A toy's power switch sits on a circuit board inside its back, and we need the cap that a child's thumb presses.

Datum: the board's top face, on the switch's axis. The switch body is 8 × 8 mm and 8.4 high. Its stem is 2.4 mm across the toy by 3 mm along it, ends at 13.3 and travels 1.5 mm down. The shell's underside comes down to 14.6 on the centreline and about 14.2 at 8 mm to either side. The opening above has round ends and is 14 mm across the toy by 10 mm along it. Its raised edge ends at 17.0 in front and at the sides. Behind, the toy's back rises past it, to about 18.0 at the edge of the opening.

The cap should be easy to find by touch, and a child must not be able to pull it out. It is fitted to the switch before the shell is closed over it. Dry indoor use; 100,000 a year.

Two things shape this cap: it must follow the stem freely, and it must stay in the toy. It is moulded in ABS, like a small shell.

The head is 13 × 9 mm, which leaves 0.5 mm all round. It stands 0.6 mm above the opening's edge in front and at the sides, and three ribs add another 0.6 mm for the thumb. Behind, where the toy's back rises, the head lies about 0.4 mm below the edge and only the ribs stand above it, by about 0.2 mm, so the thumb finds the cap from the front and the sides. A skirt of 16 × 12 mm, 1.2 mm thick, lies under the shell and overlaps the opening by about 1 mm a side, so pulling can't bring the cap out.

A middle post, 4.0 mm across the toy by 4.6 mm along it, has a socket of 2.32 × 2.92 mm that grips the stem with 0.08 mm of interference over 3 mm. The post ends at 10.3. After 1.5 mm of travel it is still 0.4 mm above the switch body. The head is cored out to walls of 1.3 mm and a roof of 1.4 mm, so that it doesn't sink. The post is a rectangle because a round one needs 5.4 mm to leave 0.8 mm at the socket's corners. Its wall would be up to 1.9 mm thick where it meets the roof, so a sink mark would be likely above it, and only 0.4 mm of mould steel, 3.9 mm high, would stand between it and the head's long walls. The rectangle leaves 0.8 mm round the socket, 0.8 mm of steel and a wall of 1.15 mm at the roof, where a faint mark may still show.

The model, in build123d:

```python
"""Button. z counts up from the ground under the toy, x runs across it and y along it.
The board's top face is at z = 96.4, and the switch's axis at x = 0, y = 9."""

import math
from build123d import *

ADD, CUT = Mode.ADD, Mode.SUBTRACT
DRAFT = 0.8
TIGHT = 0.08
WHEEL_R = 25
ARM_MODULE, ARM_TEETH = 0.6, 24
ARM_PITCH = ARM_MODULE * ARM_TEETH
ARM_L = 4 * ARM_PITCH
SPREAD = 42  # degrees; the values from WHEEL_R to HIP_Z only help to set how high the board lies
HIP_Z = WHEEL_R + ARM_L * math.cos(math.radians(SPREAD))
BUTTON_Y, BUTTON_L, BUTTON_W, BUTTON_TOP, BUTTON_TRAVEL = 9, 9, 13, 114.6, 1.5
BOX_HUMP = 27.4
PCB = 1.2
MAIN_Z = HIP_Z + BOX_HUMP
SWITCH_H = 8.4
STEM = (2.4, 3)


def pad(sketch, z0, z1, mode=ADD, draft=DRAFT, on=Plane.XY):
    """Extrudes a sketch from z0 to z1 in the part being built; it narrows on the way by the draft."""
    add(prisms(sketch, z0, z1, draft, on), mode=mode)


def prisms(sketch, z0, z1, draft=DRAFT, on=Plane.XY):
    way = Vector(0, 0, abs(z1 - z0))
    top = lambda wire: Pos(way) * wire.offset_2d(-way.Z * math.tan(math.radians(draft)), Kind.INTERSECTION)
    solids = [Solid.make_loft([face.outer_wire(), top(face.outer_wire())], True) if draft else Solid.extrude(face, way) for face in sketch.faces()]
    return [on * (Pos(0, 0, z0) * (s if z1 > z0 else s.mirror(Plane.XY))) for s in solids]


def oblong(w, h, at=((0, 0),), radius=0, turn=0):
    with BuildSketch() as s:
        with Locations(*at):
            RectangleRounded(w, h, radius, rotation=turn) if radius else Rectangle(w, h, rotation=turn)
    return s.sketch


def button_outline(grow=0):
    with BuildSketch() as s:
        with Locations((0, BUTTON_Y)):
            SlotOverall(BUTTON_W + 2 * grow, BUTTON_L + 2 * grow)
    return s.sketch


foot = MAIN_Z + PCB + SWITCH_H + BUTTON_TRAVEL + 0.4
with BuildPart() as button:
    pad(button_outline(), foot + 2, BUTTON_TOP - 0.6)
    fillet(button.edges().group_by(Axis.Z)[-1], 1)
    pad(oblong(1.6, BUTTON_L - 3.4, [(x, BUTTON_Y) for x in (-3, 0, 3)], 0.6), BUTTON_TOP - 0.6, BUTTON_TOP, draft=10)
    pad(button_outline(1.5), foot + 2, foot + 3.2)  # keeps it captive under the shell
    pad(button_outline(-1.3), foot + 2, BUTTON_TOP - 2, CUT)
    pad(oblong(4, 4.6, [(0, BUTTON_Y)]), foot, BUTTON_TOP - 1.5, draft=-0.5)  # leaves room for mould steel beside the head's long walls
    pad(oblong(STEM[0] - TIGHT, STEM[1] - TIGHT, [(0, BUTTON_Y)]), foot, foot + 3, CUT, 0)
    pad(oblong(STEM[0] - 0.6, STEM[1] - 0.6, [(0, BUTTON_Y)]), foot + 2, BUTTON_TOP - 2, CUT, 0)

result = button.part
```
